- **Job:** two equal bearings carry each rotor shaft of a toy quadcopter, 12 mm apart between centres.
- **Shaft:** hardened steel, 1.96 mm across, up to 5,600 rpm.
- **Seat:** a moulded ABS bore, 5.0 mm across and 1.9 mm deep, with a chamfered mouth. The bush is pressed in and must not turn or creep out. It must stand 0.1 mm proud, as its outer face is a thrust face.
- **Loads:** up to 0.7 N sideways. On the outer face, 0.5 N from a 4 mm retainer in flight, or 5 N from the gear's 4.2 mm boss in a crash.
- **Care:** no lubrication by the owner.
- **Volume:** 800,000 a year.

Load and speed are modest. The pressure is 0.7 / (2 × 2) = 0.18 MPa and the surface speed π × 1.96 × 5,600 / 60,000 = 0.57 m/s. Their product, 0.1 MPa·m/s, is far below what oil-filled bronze bears, so a ball bearing would only add cost. Sintering gives the pores that hold the oil and forms the outline in one stroke.

The bore is 2.0 mm, sized after sintering. The length is 2 mm, which fills the seat and leaves the thrust face 0.1 mm proud.

A plain round bush pressed into ABS would need a close fit on a moulded bore. Instead, sixteen serrations stand 5.08 mm across over roots of 4.94 mm. Only their narrow crests bite into the 5.0 mm seat, which stops the bush turning without straining the whole wall. Both ends are alike, so it can go in either way round.

The model, in build123d:

```python
"""Bush. Oil-filled bronze, serrated to bite into its moulded seat, whose chamfer leads it in."""

import math
from build123d import *

BUSH_BORE, BUSH_D, BUSH_L = 2, 5, 2
SERRATIONS, SERRATION_ROOT_D, SERRATION_D = 16, BUSH_D - 0.06, BUSH_D + 0.08
UP = (Align.CENTER, Align.CENTER, Align.MIN)
CUT = Mode.SUBTRACT


def post(x, y, z0, z1, d0, d1=None, mode=Mode.ADD):
    """An upright round feature, d0 across at z0 and d1 at z1."""
    with Locations((x, y, z0)):
        if d1 is None:
            Cylinder(d0 / 2, z1 - z0, align=UP, mode=mode)
        else:
            Cone(d0 / 2, d1 / 2, z1 - z0, align=UP, mode=mode)


def bush_outline():
    step = 360 / SERRATIONS
    corners = [(d / 2, (k + share) * step) for k in range(SERRATIONS) for d, share in ((SERRATION_D, -0.12), (SERRATION_D, 0.12), (SERRATION_ROOT_D, 0.3), (SERRATION_ROOT_D, 0.7))]
    with BuildSketch() as outline:
        Polygon(*((r * math.cos(math.radians(angle)), r * math.sin(math.radians(angle))) for r, angle in corners), align=None)
    return outline.sketch


outline = bush_outline()
with BuildPart() as bush:
    extrude(outline, BUSH_L)
    post(0, 0, 0, BUSH_L, BUSH_BORE, mode=CUT)

result = bush.part
```
